Please design the piece that holds a quadcopter's arm between its two frame plates. Each arm has two, 35 mm apart, and one design must serve both places.

Datum: the arm's axis, with x across and y up. The arm is an aluminium tube, 25 mm outside with a 1 mm wall. The plates are 3 mm thick, with inner faces at y = ±16.5 mm. Each has two 3.4 mm holes for M3 at x = ±15.5 mm. In the inner place, a 3 mm spring pin, 30 mm long, crosses the tube's axis and leans 3 degrees from y, its top toward +x. It sets the arm's length and roll.

A hard landing puts 650 N on the piece, up or down. The tube must be gripped without play, and no fitter may be able to crush it. Dry air. We need 1,200 a year.

The piece has to fill the gap between the plates, grip a thin tube and stop gripping before it does harm. I make it a collar, 37 x 33 x 8 mm, milled from 6061 flat bar. It fills the gap, so a load up or down goes straight into one of the plates. In the bore, 650 N over 25 x 8 mm makes about 3 MPa.

The bore is 25.05 mm, with a 0.4 mm slit on the +x side. Closing the slit fully takes 0.13 mm off the diameter. The first 0.05 is play, so at most 0.08 mm squeezes the tube, 0.3 per cent. After that the slit is solid, however hard the screw is turned.

That screw comes from below, through a clearance hole in the lower half, into thread in the upper half. The same thread takes the top plate's screw. The other side has a blind thread at each end. Every piece gets the leaning pin hole, so there is one part to stock; only the inner one uses it.

The model, in FreeCAD:

```python
"""Arm clamp. A slit collar between the plates, with the tube along z and y up. A screw from below shuts the slit; in the inner collar a pin sets the arm's length and roll."""

import math
import FreeCAD as App
import Part
from FreeCAD import Vector

PITCH = {2: 0.4, 2.5: 0.45, 3: 0.5, 4: 0.7}
CLEAR = {2: 2.4, 2.5: 2.9, 3: 3.4, 4: 4.5}
LEAD_IN = 0.4
PLATE_GAP = 33
MOTOR_ROLL = 3  # each motor leans about its arm, so that its thrust helps yaw
CLAMP_W, CLAMP_T, CLAMP_BOLTS, CLAMP_BORE, CLAMP_THREAD = 37, 8, 31, 25.05, 7
CLAMP_SLIT = 0.4
PIN_D = 3
ALONG_Y = Vector(0, 1, 0)


def rod(d, a, b, spot, axis=ALONG_Y):
    """A cylinder from a to b along the axis through the spot."""
    return Part.makeCylinder(d / 2, abs(b - a), spot + axis * min(a, b), axis)


def lead_in(d, face, way, size=LEAD_IN):
    """A chamfer at the mouth of a bore that runs from the face the given way."""
    return Part.makeCone(d / 2 + size, d / 2, size, Vector(0, 0, face), Vector(0, 0, way))


def tapped(d, face, depth, spot):
    """A blind thread, with its tap drill three pitches deeper."""
    drill = rod(d - PITCH[d], face, face + depth + math.copysign(3 * PITCH[d], depth), spot)
    return drill.fuse(rod(d, face, face + depth, spot))


ROOT_PIN = App.Rotation(Vector(0, 0, 1), -MOTOR_ROLL).multVec(ALONG_Y)  # it leans toward the slit, and the motor with it

half = PLATE_GAP / 2
closed = Vector(-CLAMP_BOLTS / 2, 0, CLAMP_T / 2)
slit = Vector(CLAMP_BOLTS / 2, 0, CLAMP_T / 2)

clamp = Part.makeBox(CLAMP_W, PLATE_GAP, CLAMP_T, Vector(-CLAMP_W / 2, -half, 0))
clamp = clamp.cut(Part.makeCylinder(CLAMP_BORE / 2, CLAMP_T))
clamp = clamp.cut(Part.makeBox(CLAMP_W, CLAMP_SLIT, CLAMP_T, Vector(0, -CLAMP_SLIT / 2, 0)))
clamp = clamp.cut(lead_in(CLAMP_BORE, CLAMP_T, -1))
clamp = clamp.cut(lead_in(CLAMP_BORE, 0, 1))
for s in (1, -1):
    clamp = clamp.cut(tapped(3, s * half, -s * CLAMP_THREAD, closed))
clamp = clamp.cut(rod(CLEAR[3], -half, 0, slit))
clamp = clamp.cut(rod(3, 0, half, slit))
clamp = clamp.cut(rod(PIN_D, -PLATE_GAP, PLATE_GAP, Vector(0, 0, CLAMP_T / 2), ROOT_PIN))

result = clamp
Part.show(result)
```
